A survey drone's lift boom hangs under the wing, in a 34.5 mm gap between centre and outer panels. Design the piece that fills the gap and joins boom to wing. The datum is the main spar's axis; aft and up are along the wing's chord.

- Main spar: 22 mm tube, ground 0.08 mm under size. The piece slides onto it.
- Rear spar: 8 mm, 115 mm aft, 1.3 mm lower; the outer wing's 8 mm pin enters opposite. Both are ground 0.08 mm under size too.
- Outer wing's lock pin: 8 mm, passing through 35 mm ahead, 1.4 mm lower.
- Two M4 screws to the centre panel: 21 mm ahead, 1.4 mm lower, and 95 mm aft, 0.9 mm lower.
- Boom tube: 25 mm, 31.4 mm below, rising aft at 2° to the chord. A 4 mm pin crosses it 0.9 mm aft, and a 48 x 16 mm window in its top, 43 mm aft, lets the motor leads in.
- A connector on the inboard side and a socket plate on the outboard side, both 64 x 14 mm, 50 mm aft and 0.2 mm higher; six motor leads pass from the connector into the tube.
- Wing section: 247 mm chord, 12% thick, 2% camber; its leading edge is 73 mm ahead, and its chord line 4.4 mm lower.
- Worst load: 52 N up, 390 mm aft.
- The temperature varies by 40 K. 300 a year.

A wing section, a tube socket and open passages for wiring in one piece call for printing, in PA12. Printed holes are not true enough for the spars, so their seats are milled in one set-up.

The 52 N at 390 mm gives 20 N m. If the spars alone resist it, the rear one takes 20 / 0.115 = 174 N, or a mean of about 1.4 MPa on the 16 mm of its length inside the saddle. The rear hole is a slot, tight up and down but 1.2 mm longer along the chord, because nylon grows about 0.5 mm over 115 mm in 40 K and the ribs that hold the spars apart only about 0.1 mm. On the slot's flat the spar bears along a line, where the pressure peaks near 40 MPa; PA12 yields under such a line near 75 MPa, so it holds. The screws' round holes give less room, so the screws hold part of the growth back; even all of it would strain the nylon by only 0.44%, or about 7.5 MPa, which it bears.

The section is 34 mm wide and hollow, with 2 mm side walls and a solid band round the rear spar and screw. The tube's socket is 184 mm long with a 1.7 mm wall and a 4 mm hole for a cross pin. Holes of 7.2 mm take 7 mm metal sleeves, so the screws do not clamp nylon. An opening above the tube passes the leads.

CAD program (FreeCAD, mm):

```python
"""Boom saddle.

x runs aft from the aircraft's nose, y across from the boom's middle, z up from the floor. The boom's tube is level, and the chord falls 2 degrees aft.
The main spar's axis, the brief's datum, lies at x = 440.2, z = 221.4. SPAR, LOCK, REAR_PIN, CONNECTOR and BOOM_SCREWS are given along the chord, with z from the chord line."""

import math
import FreeCAD as App
import Part
from FreeCAD import Vector

HULL_WALL = 1.2
BOND = 0.09  # glue line under the sleeves' flanges
FIT = 0.2  # gap at the centre panel's inner end
SLIDE = 0.2  # the sleeves' holes and the connector's window are this much over size; the spars' seats are not
POLES = (-7.2, 0, 7.2)
INCIDENCE = 2
SPAR_X, WING_Z = 440, 217
WING_THICK = 0.12
WING_CAMBER = 0.02  # of the chord, as in the panels on both sides
EDGE = 0.8  # half thickness of the trailing edges
ROOT_Y = 106
BOOM_Y = 408
STUB = 17
TIP_Y = 1170
PLAN = [(ROOT_Y, 353, 626), (BOOM_Y - STUB, 367, 614), (BOOM_Y + STUB, 367, 614), (TIP_Y, 403, 585)]
LEAD, TRAIL = PLAN[1][1:]
CENTRE = (ROOT_Y + FIT, BOOM_Y - STUB - 0.25)
SPAR = (SPAR_X, 4.4, 22)
LOCK = (405, 3, 8)
REAR_PIN = (555, 3.1, 8)
REAR_SLOT = 1.2
CONNECTOR = (490, 4.6)
CONNECTOR_SIZE = (64, 14)
POWER_PINS = [-25.5 + POLES[2] * k for k in range(6)]
LOCK_CLEAR = 9
BOOM_SCREWS = [(419, 3), (535, 3.5)]  # draw each boom to the centre wing: x, z
BOOM_SLEEVE, BOOM_SLEEVE_FLANGE = (7, 28), (9, 1)  # metal round each, so that it does not clamp nylon
BOOM_Z = 190
TUBE_BORE = 25.3
TUBE_SOCKET = 28.7
TUBE_WINDOW = (48, 16)  # the window by which the motor leads enter
WINDOW_X = CONNECTOR[0] + sum(POWER_PINS) / len(POWER_PINS)
CROSS_PIN = (4, 28)
SADDLE = (388, 572)
WING = App.Placement(Vector(0, 0, WING_Z), App.Rotation(Vector(0, 1, 0), INCIDENCE), Vector(SPAR_X, 0, 0))


def steps(a, b, count):
    return [a + (b - a) * k / count for k in range(count + 1)]


def slab(x, y, z):
    """A block between the given limits."""
    return Part.makeBox(x[1] - x[0], y[1] - y[0], z[1] - z[0], Vector(x[0], y[0], z[0]))


def rod(diameter, a, b):
    """A cylinder from one point to another."""
    a, b = Vector(*a), Vector(*b)
    return Part.makeCylinder(diameter / 2, (b - a).Length, a, b - a)


def in_wing(shape):
    """Places a shape that is drawn along the chord."""
    return shape.transformed(WING.toMatrix())


def level(x, side, inset=0.0):
    """z of the upper (side 1) or lower (-1) skin of a four-digit NACA section, inset square to it."""
    chord = TRAIL - LEAD
    thick, camber = WING_THICK * chord, WING_CAMBER * chord
    found = []
    for b in steps(-math.pi / 2, math.pi / 2, 16) if inset else [0]:
        u = min(max((x + inset * math.sin(b) - LEAD) / chord, 0), 1)
        half = 5 * (0.2969 * u ** 0.5 - 0.126 * u - 0.3516 * u ** 2 + 0.2843 * u ** 3 - 0.1036 * u ** 4) * (thick - EDGE) + EDGE * (u - u ** 100) ** 0.5
        arch = camber * (1 - ((u - 0.4) / (0.4 if u < 0.4 else 0.6)) ** 2)
        found.append(half + side * arch - inset * math.cos(b))
    return side * min(found)


def reach(inset, least):
    """From where to where along the chord a section is at least so thick."""
    ends = []
    for bad, need in ((LEAD + inset, 0.02), (TRAIL - inset, least)):
        good = LEAD + 0.3 * (TRAIL - LEAD)
        for _ in range(16):
            x = (good + bad) / 2
            thick = level(x, 1, inset) - level(x, -1, inset)
            good, bad = (x, bad) if thick > need else (good, x)
        ends.append(good)
    return ends


def foil(y, inset=0.0, least=1.0):
    """The section at y from the trailing edge round the nose and back."""
    lead, trail = reach(inset, least)
    xs = [lead + (trail - lead) * t * t * (2 - t) for t in steps(0, 1, 22)]
    upper, lower = ([Vector(x, y, level(x, s, inset)) for x in xs] for s in (1, -1))
    return [*upper[:0:-1], (upper[0] + lower[0]) * 0.5, *lower[1:]]


def blade(a, b, inset=0.0, least=1.0):
    """A lifting body along y from a to b."""
    points = foil(a, inset, least)
    skin = Part.BSplineCurve()
    skin.interpolate(Points=points, Parameters=[float(k) for k in range(len(points))])
    back = Part.LineSegment(points[-1], points[0])
    return Part.Face(Part.Wire([skin.toShape(), back.toShape()])).extrude(Vector(0, b - a, 0))


def joint_holes(*rounds, window=CONNECTOR_SIZE, at=CONNECTOR, play=SLIDE):
    """The holes for tubes, pins and the connector in the face of a wing joint, in the wing's x and z."""
    holes = [rod(d + play, (x, -30, z), (x, 30, z)) for x, z, d in rounds]
    w, h = (window[0] + play) / 2, (window[1] + play) / 2
    block = slab((at[0] - w, at[0] + w), (-30, 30), (at[1] - h, at[1] + h))
    holes.append(block.makeFillet(2.1, [e for e in block.Edges if e.BoundBox.YLength > 50]))
    return holes


def rear_slot():
    """In the wing's x and z: it holds the rear spar and pin up and down, and leaves them free along the chord."""
    x, z, d = REAR_PIN
    r = d / 2
    a, b = x - REAR_SLOT / 2, x + REAR_SLOT / 2
    outline = [
        Part.LineSegment(Vector(a, -30, z + r), Vector(b, -30, z + r)),
        Part.Arc(Vector(b, -30, z + r), Vector(b + r, -30, z), Vector(b, -30, z - r)),
        Part.LineSegment(Vector(b, -30, z - r), Vector(a, -30, z - r)),
        Part.Arc(Vector(a, -30, z - r), Vector(a - r, -30, z), Vector(a, -30, z + r)),
    ]
    return Part.Face(Part.Wire([c.toShape() for c in outline])).extrude(Vector(0, 60, 0))


def cross_hole(x, z):
    return rod(CROSS_PIN[0], (x, -STUB, z), (x, STUB, z))


SLEEVE_SEAT = CENTRE[1] + BOOM_SLEEVE[1] - BOOM_Y  # of the boom sleeves' flanges, outboard of the boom's middle
SADDLE_LEAD_IN = 0.6


def make_boom_saddle():
    """The wing section between centre and outer panel, alike on the left and the right. The boom's tube runs through its socket, and is pinned there.

    It slides onto both spars and two screws draw it to the centre panel, so the aircraft stands with its outer wings off. The phase leads pass its open middle."""
    side_wall, band = 2, (BOOM_SCREWS[1][0] - 7, REAR_PIN[0] + 8)
    hollow = blade(side_wall - STUB, STUB - side_wall, HULL_WALL, least=2).cut(slab(band, (-30, 30), (-100, 100)))
    saddle = in_wing(blade(-STUB, STUB)).cut(in_wing(hollow))

    solids = [
        rod(TUBE_SOCKET, (SADDLE[0], 0, BOOM_Z), (SADDLE[1], 0, BOOM_Z)),
        slab((395, 455), (-4, 4), (200, 217)),
        slab((band[0], 566), (-4, 4), (200, 213)),
    ]
    for x, z, d in ((*SPAR[:2], SPAR[2] + 7), (*LOCK[:2], LOCK_CLEAR + 5), (*BOOM_SCREWS[0], BOOM_SLEEVE_FLANGE[0] + 8)):
        solids.append(in_wing(rod(d, (x, 1 - STUB, z), (x, STUB - 1, z))))
    for solid in solids:
        saddle = saddle.fuse(solid)
    saddle = saddle.removeSplitter()

    openings = joint_holes((385, 2, 6), (574, 2.3, 5), *((x, z, BOOM_SLEEVE[0]) for x, z in BOOM_SCREWS))
    seats = [rod(d, (x, -30, z), (x, 30, z)) for x, z, d in (SPAR, (*LOCK[:2], LOCK_CLEAR))] + [rear_slot()]
    for hole in openings + seats:
        saddle = saddle.cut(in_wing(hole))

    mouths = [WING.multVec(Vector(x, y, z)) for x, z, d in (SPAR, LOCK, REAR_PIN) for y in (-STUB, STUB)]
    rims = [e for e in saddle.Edges
            if abs(abs(e.CenterOfMass.y) - STUB) < 0.01 and any((e.CenterOfMass - p).Length < 5 for p in mouths)]
    saddle = saddle.makeChamfer(SADDLE_LEAD_IN, rims)

    for x, z in BOOM_SCREWS:
        for s in (-1, 1):
            saddle = saddle.cut(in_wing(rod(BOOM_SLEEVE_FLANGE[0] + 0.5, (x, s * (SLEEVE_SEAT - BOND), z), (x, s * 30, z))))
    saddle = saddle.cut(rod(TUBE_BORE, (SADDLE[0] - 1, 0, BOOM_Z), (SADDLE[1] + 1, 0, BOOM_Z)))
    saddle = saddle.cut(cross_hole(SPAR_X, BOOM_Z))
    saddle = saddle.cut(slab([WINDOW_X + u * (TUBE_WINDOW[0] / 2 + 2) for u in (-1, 1)], (side_wall + 0.5 - STUB, STUB - side_wall - 0.5), (BOOM_Z + 8, 215)))
    return saddle.removeSplitter()


result = make_boom_saddle()
Part.show(result)
```
